A robot lowers a sampling needle into an injection port. This part leads the needle into a soft seal and presses that seal tight round it.

Datum: the port's axis; z 0 is the port body's top face.

- Port body: M6 thread 6.2 deep, then a reamed 4.5 mm seat.
- The seal's top is at z −9.5. Its bore is 1.15 mm, centred by the same seat.
- Needle: 1.2 mm, with a slant point 1.8 mm long whose tip lies 0.45 mm off the needle's axis. It may arrive 2 mm off centre and must not cut the seal's bore edge.
- A sleeve of 2 mm on the needle begins 15 mm above the tip. With the needle fully down, the sleeve's end is at z −4.2, inside this part.
- As the seal wears, the part must follow it by 1 mm, adjusted by hand.
- Contact with water, methanol, acetonitrile and samples.
- 600 a year.

The tip is the difficulty: 0.45 mm off axis, it must enter a bore of 0.575 mm radius. The last bore is therefore a land of 1.3 mm, which leaves the needle 0.05 mm of side play. It is 3.5 mm long, so the full shank is guided before the 1.8 mm point leaves it. With the fits in the seat, the tip stays within about 0.53 mm.

Above the land, two 60° funnels widen the bore to 3 and then 5.9 mm. The 3 mm bore takes the needle's 2 mm sleeve with 0.5 mm to spare all round. A needle up to 2.5 mm off centre still lands its tip inside.

The nose, 4.47 mm across, runs in the reamed seat that also centres the seal; the M6 thread only pushes. The head is 10 mm across, knurled for fingers, and stands 1 mm clear of the port when new. That is the wear travel.

It is turned from 316 stainless steel, which bears the solvents. Nose and land are made in one set-up so that they run true.

The model, in OpenSCAD:

```openscad
/* Probe guide. Two funnels lead the needle into a land that is longer than its point, so that the point meets the seal on centre.
Its nose presses the seal onto the needle; its knurled head stands clear, so that wear is taken up by hand.
Here z 0 is the head's underside, which stands 1 mm above the port body's top face when the seal is new. */

$fn = 96;

PITCH = 1;  // M6
RELIEF = 1.6;  // groove between a turned thread and its shoulder
PORT_HEIGHT = 13.5;
PORT_SEAT = 4.5;
SEAL_TOP = 4;
GUIDE_TAKE_UP = 1;
GUIDE_HEAD = 3.5;
GUIDE_THREAD_END = -6;
GUIDE_LAND = [1.3, 3.5];  // the land's bore and length
GUIDE_THROAT = 3;
GUIDE_MOUTH = 5.9;
FUNNEL_ANGLE = 60;

function relief_d(thread, pitch) = round((thread - 1.4 * pitch) * 10) / 10;

module guide() {
    nose = SEAL_TOP - PORT_HEIGHT - GUIDE_TAKE_UP;
    pilot = PORT_SEAT / 2 - 0.015;
    core = relief_d(6, PITCH) / 2;
    end = GUIDE_THREAD_END;
    land = GUIDE_LAND[0] / 2;
    throat = GUIDE_THROAT / 2;
    mouth = GUIDE_MOUTH / 2;
    level = nose + GUIDE_LAND[1];
    slope = tan(FUNNEL_ANGLE / 2);

    rotate_extrude()
        polygon([
            // outside, from the nose up
            [pilot - 0.3, nose], [pilot, nose + 0.3], [pilot, end],
            [3, end + 0.75], [3, -RELIEF],  // M6
            [core, -RELIEF], [core, 0],
            [5, 0], [5, GUIDE_HEAD],
            // bore, from the mouth down
            [mouth, GUIDE_HEAD],
            [throat, GUIDE_HEAD - (mouth - throat) / slope],
            [throat, level + (throat - land) / slope],
            [land, level], [land, nose]
        ]);
}

guide();
```
